- An induction furnace's water-cooled coil is lined with a permanent layer of cement grout. Inside that, dry silica grain is packed round the crucible. This part separates the two, so that the silica can be dug out at relining without tearing the grout.
- The grout's bore is 370 mm. It stands on the hearth and is 450 mm high.
- The crucible is 320 mm across and stands in the middle of the bore. The silica needs at least 23 mm all round it.
- The crucible holds copper at about 1,200 °C and grows as it heats, so the silica moves a little against this part.
- It stands inside the coil's field at about 10 kHz, where a closed ring of metal would be a shorted turn.
- It goes in from above, before the crucible. 60 a year.

Grain packed straight against cement would key into it, and each relining would then damage the grout that protects the coil. A smooth sheet between them lets the silica slide as the crucible grows, and come away cleanly later.

Metal foil is out, since it would heat as a shorted turn wherever its ends touch. Flexible phlogopite mica doesn't conduct, and it is good for 900 °C. With the silica between it and the crucible, and the cooled coil behind it, it stays well below that.

The sheet is 1 mm thick. That leaves (368 - 320) / 2 = 24 mm for the silica, which does the real insulating.

It is cut about 1,160 mm long, the circumference of the sleeve, and 450 mm high, so that it covers the grout from the hearth to its top edge. Rolled up, it is lowered into the bore and opened against the grout. It needs no mould and no fixings, because the packed silica holds it in place.

The model, in FreeCAD:

```python
"""Slip layer."""

import FreeCAD as App
import Part
from FreeCAD import Vector

HEARTH_Z = 320
COLLAR_Z = 770
COIL_BORE = 380
GROUT_T = 5
SLIP_T = 1
LINING_D = COIL_BORE - 2 * (GROUT_T + SLIP_T)

outer = LINING_D + 2 * SLIP_T
inner = LINING_D
high = COLLAR_Z - HEARTH_Z

result = Part.makeCylinder(outer / 2, high).cut(Part.makeCylinder(inner / 2, high))
Part.show(result)
```
